- The part a small toy drone lands on; it also closes the tube that holds a motor.
- Datum: the ground. The tube's mouth stands 4.6 mm above it and is 8.8 mm across outside.
- Tube bore: 7.3 mm just inside the mouth, narrowing slightly upward. The mouth itself flares to 7.74 mm, and three vents, 2.5 mm wide there, cut the wall up to 11 mm.
- Motor: its end cap sits in the bore at 8.6 mm and must not be pushed.
- Two 0.6 mm leads come down from the end cap, turn, and leave sideways through a 1.6 mm slot in the tube's wall.
- Load: a 56 g aircraft falling 1 m, 0.55 J, at worst on one foot.
- Must stay in place in flight and come out by hand for repair.
- 400,000 a year.

A soft landing and a push fit both ask for an elastic material, so this is injection-moulded TPE.

The spigot is 7.36 mm across, a light squeeze in the 7.3 mm bore. A bead of 7.6 mm near its root grips harder, and the rubber gives enough to pull it out again. The spigot ends at 7 mm, just above the bead and 1.6 mm short of the motor.

Inside, the foot is hollow, 5.4 mm across, with a 1 mm floor. The hollow lets the foot squash in a fall and gives the leads room to turn. A slot 1.5 mm wide, opening to 1.7 mm at the top, passes them through the spigot's wall.

Below the mouth the foot is 8.8 mm across, as wide as the tube, with a broad round at the ground. The mould parts at the shoulder.

A hard landing sets both the shoulder's width and the spigot's length. To stop 0.55 J within the 3.6 mm of hollow below the mouth takes 150 N on average, which the shoulder must pass to a rim broken by the vents and the leads' slot. A shoulder of 8 mm would overlap the flared mouth by only 0.13 mm a side, and a spigot that reached up to 8.5 mm would be driven across a 0.1 mm gap into the end cap. At 8.8 mm the overlap is 0.53 mm a side, all that the rim offers, and the shorter spigot has 1.6 mm to rise before it touches the motor. The rim still backs only the outer third of the foot's 1.7 mm wall, so some rubber will be pushed up the bore. Drops from 1 m on one foot must show that the spigot stays clear of the end cap.

The model, in build123d:

```python
"""Foot."""

from functools import cache
from build123d import *

MOTOR_D = 7
POD_BOTTOM = 4.6
GROOVE_W = 1.5
FOOT_R, FOOT_WALL = 4.4, 0.8  # the shoulder covers the tube's whole rim
FOOT_SPIGOT, FOOT_BEAD = 2.4, 0.12  # the spigot ends 1.6 mm short of the motor's end cap, to spare it in a hard landing


def profile(corners, plane=Plane.XY):
    """A closed sketch through corners (u, v); a third number rounds that corner."""
    with BuildSketch() as sketch:
        Polygon(*[c[:2] for c in corners], align=None)
        for u, v, radius in (c for c in corners if len(c) == 3):
            fillet(sketch.vertices().sort_by_distance((u, v, 0))[0], radius)
    return plane * sketch.face()


def mirrored(half):
    """A whole outline from its right half."""
    return [*half, *[(-c[0], *c[1:]) for c in reversed(half) if c[0]]]


def prism(corners, axis, start, end):
    """A section drawn across "x" (y, z), "y" (x, z) or "z" (x, y), extruded from start to end."""
    plane, way = {"x": (Plane.YZ, Vector(1, 0, 0)), "y": (Plane.XZ, Vector(0, 1, 0)), "z": (Plane.XY, Vector(0, 0, 1))}[axis]
    return Solid.extrude(Pos(way * start) * profile(corners, plane), way * (end - start))


@cache
def make_foot():
    spigot, inner, top = MOTOR_D / 2 + 0.18, MOTOR_D / 2 - FOOT_WALL, POD_BOTTOM + FOOT_SPIGOT
    bead = [(spigot - 0.01, POD_BOTTOM + 0.6), (spigot + FOOT_BEAD, POD_BOTTOM + 1), (spigot - 0.02, POD_BOTTOM + 1.8)]
    with BuildPart() as foot:
        revolve(profile([(0, 0), (FOOT_R - 0.1, 0, 3.3), (FOOT_R, POD_BOTTOM), (spigot, POD_BOTTOM), *bead, (spigot - 0.05, top - 0.4), (spigot - 0.35, top),
                         (inner + 0.15, top), (inner, FOOT_WALL + 0.2, 2.2), (0, FOOT_WALL + 0.2)], Plane.XZ), Axis.Z)
        add(prism(mirrored([(GROOVE_W / 2, POD_BOTTOM), (GROOVE_W / 2 + 0.15, top + 1)]), "x", 0, FOOT_R + 1), mode=Mode.SUBTRACT)  # passes the motor's leads
    return foot.part


result = make_foot()
```
